The mast stands on a robot's camera shelf and holds up its camera head. Datum: the tower's axis at the shelf's top; azimuths from the rear.

Below, the shelf has eight 5 mm holes for M4 screws from underneath. They lie on two lines, 58 mm from the axis at azimuths +60° and -60°, at -34, -6, 24 and 52 mm along each line, positive toward the front.

Above, a head plate has down-turned flanges with M4 threads 146 mm up: one at the rear, two each at ±60°, 15 mm either side of the middle. The mast's outside there is 69.6 mm from the axis at the rear and 54.5 at ±60°.

Cloth covers the mast. At heights 0 and 171 mm it lies 88 and 70 from the axis at the rear, 78 and 54 at ±60°; leave 3 mm for tape. A camera box fills the space more than 33 mm ahead of the axis, up to 68 mm high.

The head weighs 1 kg, its centre 245 mm up. Bumps reach 10 g. Yearly need: 6.

A camera head on a tall stem needs stiffness first. I fold 3 mm 5052 into an open channel: a rear face and two wings that follow the cloth, 3 mm inside it. The front stays open for the camera box. The wings end behind the box and narrow toward the top.

The feet turn inward, since outside there is only cloth. Each is 106 mm wide and holds four M4 clinch nuts, so the screws come from under the shelf and nobody has to hold a nut inside.

At 10 g the head gives 98 N x 245 mm = 24 N m. The rearmost and foremost screws are 74 mm apart, so the rear pair pulls with 324 N, 162 N each. Some 16 mm from the wing, with 24 mm of foot for each of these end screws, that is 162 x 16/(24 x 3²/6) = 72 MPa.

Five 5 mm holes at the top take the head plate's screws with room to level it. The mast is tumbled and powder coated.

The model, in FreeCAD:

```python
"""Tower mast. The shelf's top lies at z = 425, the tower's axis is z, and +x points to the rear."""

import math

import FreeCAD as App
import Part
from FreeCAD import Vector

CLINCH_HOLE = 5.4
SHEET, BEND_R = 2, 2
THICK_SHEET, THICK_BEND_R = 3, 4  # the tower's shelf and mast
BEND_RADIUS = {SHEET: BEND_R, THICK_SHEET: THICK_BEND_R}
SKIRT_HOLE = 5
KNEE = (425, 88, 78, 104, 98)
CROWN = (596, 70, 54, 66, 52)
BIB = (425, 88, 78, 114, 128)  # the upper tier's faces, carried on down to the knee
UPPER = (BIB, CROWN)
CLOTH = 0.5
TAPE_T = 2.5
FRAME_IN = CLOTH + TAPE_T
TAB_SCREW = 22
HEAD_TABS = [(5, 0, 48, (-15, 15)), (0, 0, 20, (0,)), (1, 0, 48, (-15, 15))]
MAST_FOOT, MAST_FOOT_IN, MAST_SCREW_IN, MAST_SCREW_U = (9, 106), 18, 20, (-34, -6, 24, 52)  # middle and width of a foot
BAR = (80, 264, 66)
BAR_TOP = KNEE[0] + BAR[2] + SHEET
HEAD_Z = CROWN[0]


def polar(r, angle):
    return r * math.cos(math.radians(angle)), r * math.sin(math.radians(angle))


def x_dir(place):
    return place.Rotation.multVec(Vector(1, 0, 0))


def y_dir(place):
    return place.Rotation.multVec(Vector(0, 1, 0))


def z_dir(place):
    return place.Rotation.multVec(Vector(0, 0, 1))


def shifted(place, x, y, z=0):
    return place * App.Placement(Vector(x, y, z), App.Rotation())


def level_plane(z):
    return App.Placement(Vector(0, 0, z), App.Rotation())


def below(points, z):
    """Places on a face that looks down."""
    return [App.Placement(Vector(p.x, p.y, z), FLIP) for p in points]


def hexagon(row):
    return [(60 * k, row[column]) for k, column in enumerate((1, 2, 3, 4, 3, 2))]


def tower_face(tier, k, inset=0):
    """Face k of a tier: x runs round the tower, y up its slope, z outward."""
    (azimuth, low), (_, high) = (hexagon(row)[k % 6] for row in tier)
    along = Vector(*polar(1, azimuth + 90), 0)
    normal = Vector(*polar(tier[1][0] - tier[0][0], azimuth), low - high)
    turn = App.Rotation(along, normal.cross(along), normal, "ZXY")
    return shifted(App.Placement(Vector(*polar(low, azimuth), tier[0][0]), turn), 0, 0, -inset)


def up_slope(face, z):
    return (z - face.Base.z) / y_dir(face).z


def spot(face, u, z):
    """The point on a face that lies u along it, at height z."""
    return face.multVec(Vector(u, up_slope(face, z), 0))


def bend_axis(a, b, radius):
    """The axis of a bend of that outer radius between two planes, which are the bend's outside."""
    n, m = z_dir(a), z_dir(b)
    way = n.cross(m)
    position = m.cross(way) * (n.dot(a.Base) - radius) + way.cross(n) * (m.dot(b.Base) - radius)
    return position * (1 / way.dot(way)), way


def tab_ends(face, level, middle, width, thick):
    """Ends of the bend's axis between an upright or leaning face and a level plate."""
    position, _ = bend_axis(face, level, BEND_RADIUS[thick] + thick)
    along = x_dir(face)
    centre = position - along * position.dot(along)
    return [centre + along * (middle + way * width / 2) for way in (-1, 1)]


def tab_screws(tier, tabs, z, frame, thick):
    """Screws through the frame into the tabs that hang from a plate at height z."""
    places = []
    for k, middle, width, screws in tabs:
        face = tower_face(tier, k, FRAME_IN)
        end = tab_ends(shifted(face, 0, 0, -frame), level_plane(z), middle, width, thick)[0]
        root = face.inverse().multVec(end).y
        places += [shifted(face, middle + u, root - TAB_SCREW) for u in screws]
    return places


FLIP = App.Rotation(Vector(1, 0, 0), 180)
SIDES = (1, -1)
HEAD_SCREWS = tab_screws(UPPER, HEAD_TABS, HEAD_Z, THICK_SHEET, SHEET)
MAST_SCREWS = [
    App.Rotation(Vector(0, 0, 1), 60 * s).multVec(Vector(KNEE[2] - MAST_SCREW_IN, s * u, 0))
    for s in SIDES
    for u in MAST_SCREW_U
]


def outline(points):
    return Part.Face(Part.makePolygon([*points, points[0]]))


def drills(places, d, depth):
    return [Part.makeCylinder(d / 2, depth, place.Base, z_dir(place) * -1) for place in places]


def wall(face, points, thick):
    """A flat of sheet metal whose outside lies on the face."""
    normal = z_dir(face)
    flat = [p - normal * (p - face.Base).dot(normal) for p in points]
    return outline(flat).extrude(normal * -thick)


def bend(a, b, ends, thick):
    """The bend between two flats, from one end of its axis to the other."""
    inner, outer = BEND_RADIUS[thick], BEND_RADIUS[thick] + thick
    strip = [end + z_dir(a) * r for end, r in zip((*ends, *ends[::-1]), (inner, inner, outer, outer))]
    position, way = bend_axis(a, b, outer)
    return outline(strip).revolve(position, way, math.degrees(z_dir(a).getAngle(z_dir(b))))


def corner_ends(a, b, heights, thick):
    """Points at these heights on the axis of the bend between two faces."""
    position, way = bend_axis(a, b, BEND_RADIUS[thick] + thick)
    return [position + way * ((z - position.z) / way.z) for z in heights]


rear, sole, thick = tower_face(UPPER, 0, FRAME_IN), App.Placement(Vector(0, 0, KNEE[0]), FLIP), THICK_SHEET
low, top = KNEE[0] + 11, HEAD_Z - 2
parts = []
edges = []
for s in SIDES:
    wing = tower_face(UPPER, s, FRAME_IN)
    edge = corner_ends(rear, wing, (low, top), thick)
    edges.append(edge)
    parts.append(bend(rear, wing, edge, thick))
    heel = tab_ends(wing, sole, s * MAST_FOOT[0], MAST_FOOT[1], thick)
    parts.append(bend(wing, sole, heel, thick))
    heel = heel[::s]
    rim = [spot(wing, s * u, z) for u, z in ((70, low), (66, BAR_TOP), (38, top))]
    parts.append(wall(wing, [*edge[::-1], *heel, *rim], thick))
    inward = Vector(*polar(MAST_FOOT_IN, 60 * s), 0)
    parts.append(wall(sole, [*heel, *(end - inward for end in heel[::-1])], thick))
parts.append(wall(rear, [*edges[0], *edges[1][::-1]], thick))

mast = parts[0].multiFuse(parts[1:]).removeSplitter()
holes = drills(below(MAST_SCREWS, KNEE[0]), CLINCH_HOLE, thick) + drills(HEAD_SCREWS, SKIRT_HOLE, thick)
mast = mast.cut(Part.makeCompound(holes))

result = mast
Part.show(result)
```
